A cast aluminium pump housing has an open pocket in each long side. Each side needs a cover that a service engineer can take off with a screwdriver.

- Side face: 100 mm long, from 86 mm below the shaft to 114 mm above. The parts at its ends stand up to 4 mm proud, and the cover should not stand out beyond them.
- Below: the housing stands on a steel rail along each side. The rail's top is level with the face's lower edge and juts out 4.5 mm from the face, so the cover has to end above it.
- Threads: two M5 at mid-length, 97 mm above and 73 mm below the shaft.
- Pockets: about 40 mm long, reaching up to 89 mm above the shaft, from 33 mm at the front and 27 mm at the back.
- On the front side, air must pass behind the cover from a 6.8 mm hole at shaft height, 11 mm from mid-length, up to the pocket.
- The housing warms from 20 °C to an estimated 70 °C.
- Loads: knocks and handling only. The cover is in plain view.
- Two sides per pump make 6,000 covers a year.

With only knocks to bear and 6,000 needed a year, a moulded ABS cover is enough.

Both screws sit on the upright centre line, so one shape fits the front and the back, and one mould makes both.

The cover is 4 mm deep, level with the parts at its ends. Its skin is 2.2 mm, which leaves a 1.8 mm hollow behind. That hollow is also the air path: 94 × 1.8 = 170 mm², against 36 mm² in the 6.8 mm hole. It is tightest round the hole's rim, where the air turns: π × 6.8 × 1.8 = 38 mm², still a little more than the hole itself.

Two 11 mm bosses reach back to the housing, so the screws clamp solid plastic and don't bend the skin.

Warmed by 50 K, ABS outgrows aluminium by about 170 × 0.00007 × 50 = 0.6 mm between the screws. The 6.5 mm holes leave 0.75 mm around each M5 screw for this. At 99 mm long, the cover also has 1 mm to grow between its neighbours. Its lower edge stops 0.5 mm above the rail; if growth closes that gap, the play in the holes lets the cover slide up. The top edge is rounded to 3.5 mm.

The part in OpenSCAD (millimetres):

```openscad
// Side panel.

$fn = 96;

HALF = 81;
TOP = 114;
BOTTOM = -86;
HOUSING_HALF = 77;
PANEL_W = 99;
PANEL_T = HALF - HOUSING_HALF;
PANEL_WALL = 2.2;
PANEL_SCREWS = [97, -73];
TAPER = 1;
eps = 0.01;

// The panel's skin, or with a wall the hollow behind it; its top edge rolls in.
// The sides run on below z = 0 by the depth given.
module panel_body(wall = 0, below = 0) {
    h = PANEL_T - wall;
    r = 3.5 - wall;
    x = PANEL_W / 2 - wall;
    y0 = BOTTOM + 0.5 + wall;
    y1 = TOP - wall;
    lean = tan(TAPER);
    yc = y1 - (h - r) * lean - r / cos(TAPER);
    steps = $fn / 4;

    intersection() {
        // side view, with the rolled top edge
        rotate([90, 0, 90])
            linear_extrude(PANEL_W + 2, center = true)
                polygon(concat(
                    [[y0 - below * lean, -below], [y1 + below * lean, -below]],
                    [for (i = [0 : steps])
                        let (a = TAPER + (90 - TAPER) * i / steps)
                        [yc + r * cos(a), h - r + r * sin(a)]],
                    [[y0 + h * lean, h]]
                ));
        // end view
        translate([0, (TOP + BOTTOM + 0.5) / 2, 0])
            rotate([90, 0, 0])
                linear_extrude(TOP - BOTTOM + 2, center = true)
                    polygon([
                        [-x - below * lean, -below],
                        [x + below * lean, -below],
                        [x - h * lean, h],
                        [-x + h * lean, h]
                    ]);
    }
}

difference() {
    union() {
        difference() {
            panel_body();
            panel_body(PANEL_WALL, eps);
        }
        for (y = PANEL_SCREWS)
            translate([0, y, 0])
                cylinder(r = 5.5, h = PANEL_T);
    }
    for (y = PANEL_SCREWS)
        translate([0, y, -eps])
            cylinder(r = 3.25, h = PANEL_T + 2 * eps);
}
```
